Under a drone's nose, the two front legs lean 8 degrees outward toward the ground. We need a tie that stops them from spreading when the aircraft lands hard.

A clamp on each leg offers a fork with a gap of 16 mm, crossed by an M5 bolt. Measured from the aircraft's middle, the bolts are at 176.8 mm left and right. They are parallel to each other and square to the tie. Beyond each bolt, 9 mm remain before the clamp's collar.

In the worst landing each foot takes 550 N upward, 56 mm outboard of the leg's top. The leg's top is 210 mm above the tie, so the tie sees about 150 N of pull. It gets wet and muddy. 20,000 a year.

The pull is small, so handling and the fork decide the size. A round tube of 16 mm fills the fork. I take 6061-T6 with a 1.5 mm wall, sawn to 368 mm, drilled and painted.

Two 5.5 mm holes go straight through, 353.6 mm apart. Net of a hole the wall has about 52 mm2, so 150 N gives 2.9 MPa. The bolt bears on 2 x 5 x 1.5 = 15 mm2, or 10 MPa.

The tube runs 7 mm past each bolt. As the legs lean, that leaves about 1 mm between the edge of its end and the collar. Ends stay plain and open, so water runs out and no second operation is needed.

The model, in build123d:

```python
"""Front crossbar."""

import math
from collections import namedtuple
from build123d import *

def sin(angle):
    return math.sin(math.radians(angle))


def cos(angle):
    return math.cos(math.radians(angle))


def tan(angle):
    return math.tan(math.radians(angle))


SIDES = (1, -1)  # left, right
PITCH = {2: 0.4, 2.5: 0.45, 3: 0.5, 4: 0.7, 5: 0.8, 6: 1.0, 8: 1.25, 10: 1.5, 12: 1.0, 30: 1.5}
CLEAR = {2: 2.4, 2.5: 2.9, 3: 3.4, 4: 4.5, 5: 5.5, 6: 6.6}
End = namedtuple("End", "name way hinge tilt roll sweep reach fold")
FRONT = End("front", -1, (222, -305, 460), 8, 3, 30.5, 768, 117.5)
LEG_D = 26
LEG_TRACK, LEG_LEAN = 456, 8
HOOP = ((-346, 410), (-391, 108), (-366, 13), (-257, 13), (-150, 130), (103, 130), (221, 13), (363, 13), (376, 112), (250, 492))
CROSSBAR_D, CROSSBAR_WALL, CROSSBAR_Z = 16, 1.5, 201
CLAMP_T = 3
CLAMP_BOLT = 25
CUT = Mode.SUBTRACT
SEED = Mode.PRIVATE
Bore = namedtuple("Bore", "at along d depth tap ream", defaults=(0, False))


def level(z):
    return Plane.XY.offset(z)


def outline(points, plane=Plane.XY, r=0, inset=0):
    if sum(a[0] * b[1] - a[1] * b[0] for a, b in zip(points, [*points[1:], points[0]])) < 0:
        points = points[::-1]
    with BuildSketch(plane) as sketch:
        Polygon(*points, align=None)
        if inset:
            offset(amount=-inset, kind=Kind.INTERSECTION)
        if r:
            fillet(sketch.vertices(), r - inset)
    return sketch.sketch


def turned(profile, mode=Mode.ADD, on=Plane.XY):
    """Revolves (radius, height) points about the plane's normal."""
    return revolve(outline(profile, Plane(on.origin, on.x_dir, -on.y_dir)), Axis(on.origin, on.z_dir), mode=mode)


def drill(holes):
    cutters = []
    for hole in holes:
        r = (hole.d - PITCH[hole.d]) / 2 if hole.tap else hole.d / 2
        thread = [(hole.d / 2, 0), (hole.d / 2, hole.tap), (r, hole.tap)] if hole.tap else [(r, 0)]
        cutters.append(turned([(0, 0), *thread, (r, hole.depth), (0, hole.depth + r / tan(59))], SEED, Plane(hole.at, z_dir=hole.along)))
    add(cutters, mode=CUT)


def spot(place, x=0, y=0, z=0):
    return (place * Pos(x, y, z)).position


def way(place, x=0, y=0, z=0):
    return spot(place, x, y, z) - place.position


def hoop_plane(side):
    """The plane of a landing hoop: x aft, y up its legs."""
    return Plane((side * LEG_TRACK / 2, 0, LEG_D / 2), (0, 1, 0), (cos(LEG_LEAN), 0, side * sin(LEG_LEAN)))


def facing(at, outward):
    return Location(Plane(at, z_dir=outward))


def pierce(plane, origin, along):
    """Where a line meets a plane."""
    return origin + along * ((plane.origin - origin).dot(plane.z_dir) / along.dot(plane.z_dir))


def hole_at(place, d, depth, tap=0, below=0, ream=False):
    """The hole for a screw or pin at that place, starting so far below its head."""
    return Bore(spot(place, z=-below), way(place, z=-1), d, depth, tap, ream)


def leg(end, side):
    """A point on a leg's axis and the way down it."""
    top, knee = (hoop_plane(side).from_local_coords((*p, 0)) for p in (HOOP_FLAT[:2] if end is FRONT else HOOP_FLAT[:-3:-1]))
    return top, (knee - top).normalized()


def clamp_place(end, side):
    """A crossbar clamp: z along the leg, x toward the other leg, y aft on a front leg."""
    top, down = leg(end, side)
    inward = Vector(-side, 0, 0)
    return Location(Plane(pierce(level(CROSSBAR_Z), top, down), inward - down * inward.dot(down), down * -end.way * side))


def clamp_bolt(end, side, head=1):
    return clamp_place(end, side) * facing((CLAMP_BOLT, -head * (CROSSBAR_D / 2 + CLAMP_T), 0), (0, -head, 0))


def crossbar_place(end):
    eye = spot(clamp_place(end, 1), CLAMP_BOLT)
    return Location(Plane((0, eye.Y, eye.Z), (1, 0, 0), way(clamp_bolt(end, 1), z=1)))


HOOP_FLAT = [(y, (z - LEG_D / 2) / cos(LEG_LEAN)) for y, z in HOOP]


def crossbar_half(end):
    return spot(clamp_place(end, 1), CLAMP_BOLT).X + 7


def crossbar_holes(end):
    return [hole_at(crossbar_place(end).inverse() * clamp_bolt(end, side), CLEAR[5], CROSSBAR_D + 1, below=CLAMP_T) for side in SIDES]


end = FRONT

with BuildPart() as piece:
    with BuildSketch(Plane.YZ):
        Circle(CROSSBAR_D / 2)
        Circle(CROSSBAR_D / 2 - CROSSBAR_WALL, mode=CUT)
    extrude(amount=crossbar_half(end), both=True)
    drill(crossbar_holes(end))

result = piece.part
```
